A robot is bolted to the 30 mm top plate of a welded steel stand. Crosswise members under this plate carry the robot's load out to the two long sides. Design that member; 1,600 are needed a year.

Positions are from the robot's swing axis, x along the stand and y across it.

- Two members lie at x = ±230 mm, and run between long rails whose inner faces are at y = ±300 mm. These faces are 80 mm high and start at the plate's underside.
- Two more close the ends of the frame, between legs 100 mm wide with the same 600 mm gap.
- On each side the robot's bolts pull and press on the plate at x = 265, y = ±190 and at x = 190, y = ±265.
- Worst load on one member: 61 kN, shared equally by its four bolts, reversing in direction.
- Below the frame the space is open.

Two things fix the section: where the bolts stand and what the ends meet. The bolts lie 40 mm to one side of the member's middle and 35 mm to the other, so a width of 100 mm puts all four over it. The rails' faces are 80 mm high, so a taller member would hang below them with nothing to weld to. That gives rectangular tube of 100 × 80 mm, laid flat.

With an 8 mm wall, four forces of 15 kN act 110 and 35 mm from the ends. Taken as simply supported, the middle sees 15.2 × (110 + 35) = 2.2 kN m, or 39 MPa. S235 bears that easily under reversing load, and welds readily to rails, legs and plate.

The tube is sawn square to 600 mm. One length serves both the places under the robot and the ends of the frame, so there is one saw setting and nothing to mix up.

CAD program (OpenSCAD, mm):

```openscad
// Top bearer, drawn on end: its length runs up z from one end at z = 0, its width lies along x and its height along y.
//
// In the stand it lies flat, with its length across the stand.

$fn = 96;

STAND_W = 800;
TUBE = 100;
TUBE_WALL = 8;
TUBE_R = 12;
TOP_RAIL = 80;

height = TOP_RAIL;
length = STAND_W - 2 * TUBE;

module rectangle_rounded(width, height, r) {
    offset(r = r)
        square([width - 2 * r, height - 2 * r], center = true);
}

linear_extrude(height = length)
    difference() {
        rectangle_rounded(TUBE, height, TUBE_R);
        rectangle_rounded(TUBE - 2 * TUBE_WALL, height - 2 * TUBE_WALL, TUBE_R - TUBE_WALL);
    }
```
